A robot's thin ABS body shell needs attachments to the frame inside it that don't show outside. This one serves four places, 800 a year.

Seen from above, put the datum at an M4 thread in the frame bar's flat outer face. The shell's inner face is an arc of 233.2 mm radius, centred 161.4 mm to one side and 124 mm behind the datum. It widens 0.2 mm over 20 mm of height. At two of the places the radius is 0.5 mm smaller, and its centre 0.6 mm less far to the side. The shell is open in front of the screw, which is reached through that opening before a panel covers it. The opening's upright edge lies 13.6 mm to the side of the datum, away from the arc's centre, and 14.2 mm at those two places. The attachment is fixed to the shell first, and the shell is then offered up to the bar.

Formed shells vary, so the joint must allow 1 mm each way. The screw has a 10 mm washer and is driven from outside the bar, square to it. Allow for 100 N pulling the shell off one attachment.

I bond it, and ABS on ABS can be joined with solvent, here thickened with dissolved ABS because the gap reaches 0.3 mm at the shell's wide end. The bonding face is milled to a 233.1 mm radius, 0.1 mm inside the shell at its narrow end. It is about 34 mm along the arc and 20 high, some 670 mm², so 100 N is only 0.15 MPa. At the two narrower places the centre shifts too, so the same face still fits within the bond line.

From this block a foot lies flat on the bar, 8 mm thick and reaching 9 mm past the screw. Its 6 mm hole lets an M4 screw float 1 mm each way, and the 10 mm washer still covers it.

The block begins 11 mm from the screw, which leaves room for washer and driver. A 5.5 mm radius in the corner suits an ordinary cutter and eases the bend there. The outline is routed from 20 mm sheet, and the hole is drilled across it.

The model, in CadQuery:

```python
"""Lower shell lug."""

import math
import cadquery as cq

WAIST_R, WAIST_Z = 235, 325
CHEST_R, CHEST_Z = 241, 900
WALL = 3
POST = 20
POST_Y = 110
BAR_Y = POST_Y + POST / 2
BAR_T = 4
BAR_FACE = BAR_Y + BAR_T
FRONT_BAR_Z = (790, 450)
LUG_H = 20
LUG_REACH = 36
LUG_FOOT = 8
FLOAT_HOLE = 6


def column_r(z, off):
    """The column's radius at a height, on a surface that lies off outside the white shell."""
    return WAIST_R + (CHEST_R - WAIST_R) * (z - WAIST_Z) / (CHEST_Z - WAIST_Z) + off


def lug_x(z):
    """Where a shell lug's screw lies on the cross bar at this height."""
    return round(math.sqrt((column_r(z - LUG_H / 2, -WALL) - 0.1) ** 2 - BAR_FACE**2) - LUG_REACH, 1)


z = FRONT_BAR_Z[1]

x = lug_x(z)
column = (
    cq.Workplane("XY")
    .center(-x, -BAR_FACE)
    .circle(math.hypot(x + LUG_REACH, BAR_FACE))
    .extrude(LUG_H / 2, both=True)
)

result = (
    cq.Workplane("XY")
    .polyline([(-9, 0), (LUG_REACH - 2, 0), (LUG_REACH - 2, 30), (11, 30), (11, LUG_FOOT), (-9, LUG_FOOT)])
    .close()
    .extrude(LUG_H / 2, both=True)
    .edges("|Z")
    .edges(cq.selectors.NearestToPointSelector((11, LUG_FOOT, 0)))
    .fillet(5.5)
    .intersect(column)
    .faces("<Y")
    .workplane(origin=(0, 0, 0))
    .hole(FLOAT_HOLE)
)
```
